This housing is a robot arm's shoulder. It turns about a vertical axis and carries the next joint on its side. Datum: that axis, with z = 0 under the reducer's flange, z toward its output.

- Reducer flange 115 × 9, twelve M4 screws on a 102 circle, the first 15° from x. Under it, the motor unit: collar 114.4 × 4, then a 93.9 barrel to z −79.5.
- Circuit board, 96 across, to z −103.
- A rubber seal, 117 inside, wipes our front face at z 19.
- Rear cap at z −134: 122 across, with a 111 lip.
- Next joint's axis: along x at z −71. Its 109.9 flange ends at x 72, with twelve radial M4 threads at x 80 and, midway between two, a 3 mm dowel at y 51. Its housing starts at x 88. A 15.2 mm band covers the screws on a 117 land, 14 wide, and the gap to that housing.

Wires pass through. The side joint loads us with 135 N·m about its axis, 204 at peak. Splashes; 60 a year.

Two barrels cross here, with one open room inside for motor, board and wires. Milling that from solid would be mostly chips, so I sand cast it in A356 with a core, and machine only the seats and faces.

The main barrel is 122 across with a 4.5 mm wall. The cored room stops below the reducer, which leaves an 11 mm thick ring from z −4 to −15. That ring holds the M4 threads and the 94 mm pilot bore that centres the motor unit. Above it, a 115.4 bore clears the reducer's flange.

The side port ends at x 87, 1 mm short of the next housing. Its 110 bore takes the flange against a 9 mm thick shoulder. Between bore and band land only 3.5 mm is left, so I check it in torsion, as the side joint turns about the port's axis: 204,000 N·mm over 68,800 mm³ is 3 MPa of shear before the screw holes, which is low. The twelve holes are countersunk, so that the band lies flat. Where the core ends, at the ring and at the port's shoulder, its corners have 2 mm radii. Outside, the seam where the barrels cross has a 4 mm radius: left sharp, the mould's edge would crumble there and the casting could tear. That takes 3 mm at least, but 3 would run out right on the edge of the rear face. With 4, the seam's foot stands 0.1 mm past the rear cap, less than the casting itself varies.

The model, in CadQuery:

```python
"""Shoulder housing."""

import cadquery as cq

D = 122
WALL = 4.5
PORT_AXIS_Z = -71
SCREW = 4
RADIAL = 12
FIN = 11
BAND_D = 117
BAND_W = 14
FLANGE_D = 110
FLANGE_TOP = 35
NECK_D = 94
NECK = 9
GEAR_D = 115
GEAR_PCD = 102
SEAT = 4
CARRIER_D = 94
LIP_Z = 19
PORT_Z = 20
GEAR_SCREWS, GEAR_CLOCK = 12, 15  # screws of a reducer's flange and of its output, and the angle of the first
LEAD_IN = 0.6
DOWEL = 3
SHOULDER_PORT = 80
SHOULDER_REAR = -134
COVE_R = 2
CLEAR = 4.5
BAND_MIDDLE = PORT_Z + BAND_W / 2
SHOULDER_PORT_D = D - 2


def turned(points):
    """A solid turned round the z axis from (r, z) corners."""
    return cq.Workplane("XZ").polyline(points).close().revolve(360, (0, 0, 0), (0, 1, 0))


def countersink(size, depth):
    """Takes an ISO 10642 head."""
    head, hole = 1.12 * size, CLEAR / 2
    return turned([(0, 0.5), (head + 0.5, 0.5), (hole, hole - head), (hole, -depth), (0, -depth)])


def socket_profile():
    """The bore that takes an output flange, and the neck behind its shoulder."""
    r = FLANGE_D / 2
    return [(0, PORT_Z), (r + LEAD_IN, PORT_Z), (r, PORT_Z + LEAD_IN), (r, FLANGE_TOP), (NECK_D / 2, FLANGE_TOP),
            (NECK_D / 2, FLANGE_TOP + NECK + 1), (0, FLANGE_TOP + NECK + 1)]


def tee(barrel_d, z0, z1, branch_d, z, length, radius):
    """A barrel from z0 to z1 with a branch along x at height z; a radius above 0 blends their seam."""
    barrel = cq.Workplane(cq.Plane((0, 0, z0 - 30), (-1, 0, 0), (0, 0, 1))).cylinder(
        z1 - z0 + 60, barrel_d / 2, centered=(True, True, False))
    branch = cq.Workplane(cq.Plane((0, 0, z), (0, 0, -1), (1, 0, 0))).cylinder(
        length, branch_d / 2, centered=(True, True, False))
    body = barrel.union(branch)
    if radius:
        body = body.edges().filter(lambda e: e.geomType() not in ("LINE", "CIRCLE")).fillet(radius)
    trim = cq.Workplane("XY", origin=(0, 0, z0)).box(
        4 * length, 2 * barrel_d, z1 - z0, centered=(True, True, False))
    return body.intersect(trim)


skin = tee(D, SHOULDER_REAR, LIP_Z, SHOULDER_PORT_D, PORT_AXIS_Z,
           SHOULDER_PORT + BAND_W / 2, 4)  # the mould needs 3; the rear face trims the foot

# How far a housing's room runs out toward its port.
port_room = SHOULDER_PORT + BAND_MIDDLE - FLANGE_TOP - NECK
room = (
    tee(D - 2 * WALL, SHOULDER_REAR - 5, -SEAT - FIN, SHOULDER_PORT_D - 2 * WALL - 4, PORT_AXIS_Z, port_room, 0)
    .faces(">Z").edges().fillet(COVE_R)
    .faces(">X").edges().fillet(COVE_R)
)
housing = skin.cut(room)

# Lip, seat and pilot bore for a joint's core, with the threads of the reducer's screws.
lip, pilot = GEAR_D / 2 + 0.2, CARRIER_D / 2
core_seat = turned([
    (0, LIP_Z), (lip, LIP_Z), (lip, -SEAT), (pilot + LEAD_IN, -SEAT), (pilot, -SEAT - LEAD_IN),
    (pilot, -SEAT - FIN - 1), (0, -SEAT - FIN - 1)])
threads = (
    cq.Workplane("XY", origin=(0, 0, -SEAT))
    .polarArray(GEAR_PCD / 2, GEAR_CLOCK, 360, GEAR_SCREWS)
    .circle(SCREW / 2)
    .extrude(-(FIN + 2))
)
housing = housing.cut(core_seat).cut(threads)

# Where the joint that a housing's port takes lies in that housing.
port = cq.Plane((SHOULDER_PORT + BAND_MIDDLE, 0, PORT_AXIS_Z), (0, 0, 1), (-1, 0, 0))
socket = turned(socket_profile()).val().moved(port.location)
band = turned([
    (BAND_D / 2, PORT_Z), (D / 2 + 1, PORT_Z), (D / 2 + 1, PORT_Z + BAND_W), (BAND_D / 2, PORT_Z + BAND_W)
]).val().moved(port.location)
housing = housing.cut(cq.Workplane(obj=socket)).cut(cq.Workplane(obj=band))

sink = countersink(SCREW, 6).rotate((0, 0, 0), (0, 1, 0), 90).translate((BAND_D / 2, 0, 0)).val()
for k in range(RADIAL):
    angle = (k + 0.5) * 360 / RADIAL
    place = port.location * cq.Location((0, 0, BAND_MIDDLE), (0, 0, 1), angle)
    housing = housing.cut(cq.Workplane(obj=sink.moved(place)))

dowel = (
    cq.Workplane(port)
    .workplane(offset=FLANGE_TOP)
    .center(0, (FLANGE_D + NECK_D) / 4)
    .circle((DOWEL + 0.1) / 2)
    .extrude(NECK + 2)
)
housing = housing.cut(dowel)

result = housing
```
